The two copper bars of an outdoor switch blade, each 3 mm thick with 5.2 mm holes, must be held 31.6 mm apart at two points for good. Design the piece that does this, 6,000 a year. At one of the points it is also the pivot of a 5 mm thick steel pull ring with an 8.5 mm hole, kept midway between the bars by sleeves of 8.4 mm bore. A hookstick's pull puts up to 0.7 kN on that pivot.

The gap sets the contact pressure elsewhere on the blade, so it should come from the piece itself and not from how it is fastened. A shouldered pin does that: its 8 mm barrel is 31.6 mm long, and each bar seats against a shoulder.

Thin tails pass through the bars and are riveted over, swelling to fill the 5.2 mm holes under heads 7.5 mm across and 1.2 mm high. Nothing can work loose outdoors, and no nuts are needed.

With the ring's load at mid-span, the barrel sees 700 × 31.6 / 4 = 5.5 N m, or 110 MPa, which stainless 304 bears. The pin is turned from annealed 8 mm bar on an automatic lathe, which holds the shoulder distance within 0.05 mm and leaves the tails soft enough to rivet. Cold heading would save the chips, but the barrel would take 31.6 × 8² / 5² = 81 mm of 5 mm wire, far more than can be upset, and dies to extrude the tails from 8 mm wire don't pay at 6,000 a year.

The part in build123d (millimetres):

```python
"""Spacer pin."""

from build123d import *

PLATE_W = 32
GRIP = 0.2  # the blade's contacts, PLATE_W wide, bend each bar out so far
GAP = PLATE_W - 2 * GRIP  # between the bars
BAR_T = 3
PIN_D = 8
TAIL_D = 5
TAIL_HOLE = 5.2
RIVET_D = 7.5
RIVET_H = 1.2
BAR_FACE = GAP / 2 + BAR_T
UP = (Align.CENTER, Align.CENTER, Align.MIN)

with BuildPart() as pin:
    Cylinder(PIN_D / 2, GAP)
    Cylinder(TAIL_HOLE / 2, 2 * BAR_FACE)
    with Locations((0, 0, BAR_FACE)):  # riveted over both bars
        Cone(RIVET_D / 2, TAIL_D / 2, RIVET_H, align=UP)
        Cone(0.3, TAIL_D / 3, RIVET_H, align=UP, mode=Mode.SUBTRACT)
    mirror(about=Plane.XY)

result = pin.part
```
